A clear plastic guard is screwed to the front of a painted steel housing. We need a soft layer between them, 1 mm thick, so that the guard neither rattles nor rubs through the paint. One piece should serve both sides.

Measured from the housing's lower left corner:
- On the left, the guard meets the housing only with a 2 mm edge, 6.5 to 8.5 mm in. A slot in the housing begins at 21.5 mm at its foot and 23.5 mm above.
- On the right, it has a flat flange from 66.5 to 84.5 mm. Two M3 screws pass through it at 73.5 mm, at heights of 109 and 134 mm.
- The guard reaches 144 mm up the housing.

Water and dilute acids may splash on it. Two per instrument, so 2,000 a year. The fitter should be able to place it with bare hands.

What is wanted is a flat, soft piece of even thickness. Self-adhesive EPDM sheet of 1 mm, cut on a steel-rule die, gives it directly. The rubber stands splashes of water and dilute acid, and the adhesive lets the fitter press it on by hand before the guard arrives.

The strip is 144 mm long, the full height over which guard and housing meet. Its 14 mm of width fits the 18 mm flat of the right flange. On the left it gives the guard's 2 mm edge a wide target and still stops well short of the slot.

Two 4 mm holes lie on the middle line, 109 and 134 mm from the lower end. They leave 0.5 mm round an M3 screw, so the thread doesn't drag on the rubber. On the left the holes stay empty, which is the small price of having a single piece. The corners have a 1 mm radius, so they are less likely to lift.

CAD program (OpenSCAD, mm):

```openscad
// Guard strip. Its y is the height above the bench on which the instrument stands; the housing's lower edge is at y = 146. x = 0 is the strip's middle line.

$fn = 96;

STRIP_CORNER = 1;
CASE_Z = 146;
GUARD_TOP = 290;
GUARD_SCREW_ZS = [255, 280];
GUARD_STRIP = [14, 1];
GUARD_STRIP_HOLE = 4;

linear_extrude(GUARD_STRIP[1])
    difference() {
        translate([0, (CASE_Z + GUARD_TOP) / 2])
            offset(r = STRIP_CORNER)
                square([GUARD_STRIP[0] - 2 * STRIP_CORNER,
                        GUARD_TOP - CASE_Z - 2 * STRIP_CORNER], center = true);
        for (z = GUARD_SCREW_ZS)
            translate([0, z])
                circle(d = GUARD_STRIP_HOLE);
    }
```
